Attendants who refill a coffee kiosk must not get at its 230 V switchgear. It sits in a welded steel box, and this lid closes the front.

- Box, outside: 519 mm wide over its end plates and 665 high. Along top and bottom of the front run lips 35 mm high.
- The lips have pilot holes for 4.2 mm tapping screws, at the middle and 190 mm either side, 26 mm from the box's top and bottom edges.
- Only a tool may open it. An electrician does so a few times a year, and has to get it back on single-handed.
- A steel earth stud will be joined to its inside.
- Splashes are possible when cans are changed nearby. Quantity: 60 a year.

Screws rather than hinges and a latch: that alone keeps out anyone without a tool, and the lid is opened only a few times a year. It stays a flat, laser-cut sheet of 1.52 mm DC01, to which the earth stud can be welded before painting. At 0.519 x 0.659 x 1.52 x 7.85 = 4.1 kg one person can hold it up and start a screw.

It is 519 mm wide, flush with the outside of the end plates, so it covers their front edges. It is 659 mm high, 3 mm short of the box at top and bottom, and still laps each lip by 32 mm. So a lid that is set a little high or low doesn't stick out.

The six holes are 5.5 mm for 4.2 mm screws, which forgives 0.6 mm of error in a welded box. Along the two sides the lid only lies against the end plates. It sheds splashes there, but it is no seal.

CAD program (CadQuery, mm):

```python
"""Switch box lid."""

import cadquery as cq

SHEET = 1.52

BOX_WIDTH = 516
BOX_HEIGHT = 665
LID_SCREWS = [(y, z) for y in (-190, 0, 190) for z in (26, BOX_HEIGHT - 26)]

result = (
    cq.Workplane("XY")
    .center(0, BOX_HEIGHT / 2)
    .rect(BOX_WIDTH + 2 * SHEET, BOX_HEIGHT - 6)
    .extrude(SHEET)
    .edges("|Z")
    .fillet(5)
    .faces(">Z")
    .workplane(origin=(0, 0, SHEET))
    .pushPoints(LID_SCREWS)
    .hole(5.5)
)
```
